This cover closes the left end of a laboratory machine and carries its service connections. It comes off for servicing.

The opening is 524 wide x 614 high, and the cover lies flush in it. Datum: the opening's centre, seen from outside, x to the right and y up. Tabs 20 mm square fill the opening's corners behind the cover, with M4 threads at x ±252, y ±297.

It must take:
- two gas unions with 11.1 mm threads at (92, -269) and (-187, -269); the pipes inside are rigid and can lie 0.8 mm off;
- one air union, M10, at (210, -269), on a soft tube;
- three socket outlets, 81 mm square, at x -183 and y -118, -25 and 68. Each has two M4 threads, 30 mm to the left and right of its centre, and a cable through a grommet that needs a 20 mm hole;
- an earth wire, as the outlets carry 220 V and the cover is metal. Its ring terminal goes on an M5 stud on the cover's inner face, at (-120, -175).

Plugs are pulled out by hand. The room is dry. 40 a year.

A removable cover with a dozen and more holes, 40 times a year, suits a laser-cut blank and a press brake: no tool is needed and every hole comes from one cut. I use DC01, 1.21 mm thick, powder coated.

The face is 521 x 611 mm, which leaves 1.5 mm all round. All four edges fold back 14 mm and stiffen the sheet against the pull of a plug. The folds stop 20 mm short of each corner and leave flat ears. These lie on the corner tabs and take M4 screws in 4.5 mm holes.

The gas unions get 13 mm holes. Round an 11.1 mm thread that leaves 0.9 mm each way, enough for the pipes' 0.8 mm. The air union's tube gives way, so its hole is a close 10.3 mm. Each outlet has a 20 mm hole for its grommet and two 4.5 mm holes, through which M4 screws enter from behind.

The earth stud needs no hole and is not in the program below. It is a bought M5 x 12 weld stud with a 12 mm flange, welded on before coating. Its flange and thread are masked, so that the ring terminal lies on bare metal.

The part in build123d (millimetres):

```python
"""End panel."""

from build123d import *

X, Y, Z, ORIGIN = Vector(1, 0, 0), Vector(0, 1, 0), Vector(0, 0, 1), Vector(0, 0, 0)
UP = (Align.CENTER, Align.CENTER, Align.MIN)
CUT = Mode.SUBTRACT
SIDES = (-1, 1)
CLEAR = {3: 3.4, 4: 4.5, 5: 5.5, 6: 6.6}
WIDTH, DEPTH, HEIGHT = 1130, 600, 1250
BAY_W, BAY_TOP, FRAME_Z = 605, 785, 95
TUBE = 38
PANEL_T = 1.21
FLOOR_T = 1.9
TAB_T = 4.76
DECK_T = 12.7
SILL_Z, LINTEL_Z, EAVE_Z, DECK_Z = FRAME_Z + TUBE, BAY_TOP - TUBE, HEIGHT - TUBE, BAY_TOP + DECK_T
SIDE_OPEN, BAY_OPEN, TOWER_OPEN = DEPTH - 2 * TUBE, BAY_W - TUBE, WIDTH - BAY_W - 2 * TUBE
BAY_X = (TUBE + BAY_W) / 2
TOWER_X = (BAY_W + WIDTH) / 2
MID_Y = DEPTH / 2
GAP = 1.5
PANEL_FOLD = 14
TAB = 20
OUTLET_Y = 483
OUTLET_ZS = (322, 415, 508)
OUTLET_SCREWS = 60
SERVICE_Z, AIR_Y, CARRIER_Y, VENT_Y = 171, 90, 208, 487


def place(origin, z=Z, x=None):
    """A place whose z and x axes point as given."""
    return Plane(origin, x_dir=x, z_dir=z).location


def on_wall(origin, outward):
    """A place on an upright face: z outward, y up."""
    return place(origin, outward, Z.cross(outward))


def seen_from(where, point):
    """A point of the machine in the coordinates of a place."""
    return Plane(where).to_local_coords(Vector(point))


def spot(where, x=0, y=0, z=0):
    """A point of a place in the coordinates of the machine."""
    return (where * Pos(x, y, z)).position


def corners(w, h=None, z=0):
    return [Vector(i * w / 2, j * (h or w) / 2, z) for j in SIDES for i in SIDES]


def block(xs, ys, zs, mode=Mode.ADD):
    with Locations((min(xs), min(ys), min(zs))):
        Box(*(abs(b - a) for a, b in (xs, ys, zs)), align=Align.MIN, mode=mode)


def rod(d, length, way, *starts, mode=Mode.ADD):
    with Locations(*[place(start, way) for start in starts or [ORIGIN]]):
        Cylinder(d / 2, length, align=UP, mode=mode)


def drill(d, depth, way, *starts):
    rod(d, depth, way, *starts, mode=CUT)


def slab(w, h, r, z0, z1, mode=Mode.ADD, at=(0, 0)):
    """A rectangle with round corners, from z0 to z1."""
    with BuildSketch(Plane.XY.offset(z0)) as outline:
        with Locations(at):
            RectangleRounded(w, h, r)
    extrude(outline.sketch, z1 - z0, mode=mode)


def folded(plane, points, t, wide):
    """Sheet whose middle runs through the points, bent to an inside radius of one thickness."""
    with BuildSketch(plane) as section:
        with BuildLine():
            FilletPolyline(*points, radius=1.5 * t)
        trace(line_width=t)
    extrude(section.sketch, wide / 2, dir=plane.z_dir, both=True)


def tray(w, h, t, fold, ear=0, turns=(0, 90, 180, 270)):
    """A panel with its face on z = 0 and its edges folded back; ears are flat corners that take the screws."""
    root = 2.5 * t
    if ear:
        slab(w, h, 1, -t, 0)
    else:
        block((root - w / 2, w / 2 - root), (root - h / 2, h / 2 - root), (-t, 0))
    for turn in turns:
        along, out = (w, h / 2) if turn % 180 == 0 else (h, w / 2)
        length = along - 2 * (ear or root)
        if ear:
            with Locations(Rot(0, 0, turn) * Pos(0, out, 0)):
                Box(length + 2 * t, 2 * root, 4 * t, mode=CUT)  # bend reliefs
        folded(Plane.YZ.rotated((0, 0, turn)), [(out - root, -t / 2), (out - t / 2, -t / 2), (out - t / 2, -fold)], t, length)


def opening(x, y, outward, w, z0, z1):
    return on_wall((x, y, (z0 + z1) / 2), outward), w, z1 - z0


OPENINGS = {
    "End panel-1": opening(0, MID_Y, -X, SIDE_OPEN, SILL_Z, LINTEL_Z),
    "Tower left panel-1": opening(BAY_W, MID_Y, -X, SIDE_OPEN, DECK_Z + GAP, EAVE_Z),
    "Upper right panel-1": opening(WIDTH, MID_Y, X, SIDE_OPEN, BAY_TOP, EAVE_Z),
    "Lower right panel-1": opening(WIDTH, MID_Y, X, SIDE_OPEN, SILL_Z, LINTEL_Z),
    "Bay rear panel-1": opening(BAY_X, DEPTH, Y, BAY_OPEN, SILL_Z, LINTEL_Z),
    "Tower rear panel-1": opening(TOWER_X, DEPTH, Y, TOWER_OPEN, SILL_Z, EAVE_Z),
    "Partition-1": opening(BAY_W, MID_Y, -X, SIDE_OPEN, SILL_Z, LINTEL_Z),
}
PANEL_AT = {name: where for name, (where, _, _) in OPENINGS.items()}
PANEL_SHEET = {name: FLOOR_T if name in ("Partition-1", "Bay rear panel-1") else PANEL_T for name in OPENINGS}  # these two carry units and the pump pipe
OUTLETS_AT = [on_wall((0, OUTLET_Y, z), -X) for z in OUTLET_ZS]
BULKHEADS_AT = [on_wall((0, y, SERVICE_Z), -X) for y in (CARRIER_Y, VENT_Y)]
AIR_INLET_AT = on_wall((0, AIR_Y, SERVICE_Z), -X)


def flush_panel(name):
    _, w, h = OPENINGS[name]
    tray(w - 2 * GAP, h - 2 * GAP, PANEL_SHEET[name], PANEL_FOLD, ear=TAB)
    drill(CLEAR[4], PANEL_SHEET[name], -Z, *corners(w - TAB, h - TAB))


def pierce(where, d, *points):
    """Holes through a panel at points of the machine."""
    drill(d, TAB_T, -Z, *[seen_from(where, point) for point in points])


where = PANEL_AT["End panel-1"]
with BuildPart() as panel:
    flush_panel("End panel-1")
    pierce(where, 13, *[bulkhead.position for bulkhead in BULKHEADS_AT])  # room to line up with the rigid gas lines
    pierce(where, 10.3, AIR_INLET_AT.position)
    pierce(where, 20, *[outlet.position for outlet in OUTLETS_AT])
    pierce(where, CLEAR[4], *[spot(outlet, side * OUTLET_SCREWS / 2) for outlet in OUTLETS_AT for side in SIDES])

result = panel.part
```
